The ground runner of a small drone's landing gear is yours. It is held by two legs, 170 mm apart, in spring clips made for an 8 mm round. Rubber caps on its ends stand on the ground 10 mm below its axis, and each touches down 4 mm beyond the runner's end.

The craft often lands with some forward speed, so the runner should reach at least 60 mm past the centre of each leg. Fully loaded it weighs 4 kg, up to 10 N on each cap. The clips touch the ground after the runner has bowed by 2.5 mm, and they take the rest. It gets scraped and is replaced now and then, so it should be cheap. We use 10,000 a year.

Cheap, light and replaceable means a plain length of stock tube. I choose phenolic laminate, 8 mm outside to suit the clips, sawn to 330 mm with no further work.

That length reaches 80 mm past each leg's centre. The cap's contact is then 84 mm out, and 10 N there gives 0.84 N m. With a 5 mm bore the section modulus is 43 mm³, so the standing stress is at most about 20 MPa. The full weight alone may bow the tube by 2.5 mm. The clips then touch down, so harder landings add little on flat ground.

The tube keeps 85% of a solid rod's bending strength at 61% of its weight. A cap that comes down alone on a stone is the hard case, because the clips cannot help there. A broken skid is then a cheap part to lose.

CAD program (build123d, mm):

```python
"""Skid."""

from build123d import *

SKID_D, SKID_BORE, SKID_L = 8, 5, 330
outside = SKID_D
bore = SKID_BORE
length = SKID_L

with BuildPart() as piece:
    with BuildSketch():
        Circle(outside / 2)
        Circle(bore / 2, mode=Mode.SUBTRACT)
    extrude(amount=length / 2, both=True)

result = piece.part
```
